A pleated 50 µm wire mesh cylinder, 74.2 mm across, filters coolant from the inside outward. On its own it would burst when clogged. Design the cage that backs it from outside.

The cage fits over a 74.2 mm spigot, 6 mm long, on the filter's foot, and over a lid of the same diameter and 3 mm thick, whose top is 250 mm above the spigot's shoulder. It is joined to both for good. The housing round it has a 97.6 mm bore, and the coolant has to get away to a side outlet. Flow is 600 L/min of water-glycol at up to 55 °C. Allow for 5 bar across a blocked mesh. Three per unit, 1800 a year.

A blocked mesh turns the cage into a pressure vessel full of holes, so the webs decide it. I take 0.91 mm 316 sheet, rolled to 76.2 mm outside, 250 long. It slides over spigot and lid with 0.2 mm to spare and leaves 10.7 mm all round for the flow.

There are 13 holes of 15 mm round the cage and 11 rows at 17.5 mm pitch, which opens about 43% of the surface. Between rows 2.5 mm of metal remains. At 5 bar the plain wall would see 0.5 x 76.2/1.82 = 21 MPa; carried by 2.5 mm in every 17.5, that becomes 147 MPa, still under the steel's 200 or so.

The ends stay plain for 30 mm, where foot and lid are welded. It is punched flat, then rolled, and the seam falls midway between two columns of holes.

The part in CadQuery (millimetres):

```python
"""Filter screen."""

import cadquery as cq

BRANCH_OD = 76.2
MESH_T = 0.91
MESH_HOLE = 15
MESH_ROUND = 13
MESH_ROWS = 11
MESH_PITCH = 17.5
MESH_L = 250

screen = (
    cq.Workplane("XY")
    .circle(BRANCH_OD / 2)
    .circle(BRANCH_OD / 2 - MESH_T)
    .extrude(MESH_L)
)

column = (
    cq.Workplane("YZ", origin=(30, 0, MESH_L / 2))
    .rarray(1, MESH_PITCH, 1, MESH_ROWS)
    .circle(MESH_HOLE / 2)
    .extrude(10)
)

for k in range(MESH_ROUND):
    angle = (k + 0.5) * 360 / MESH_ROUND
    screen = screen.cut(column.rotate((0, 0, 0), (0, 0, 1), angle))

result = screen
```
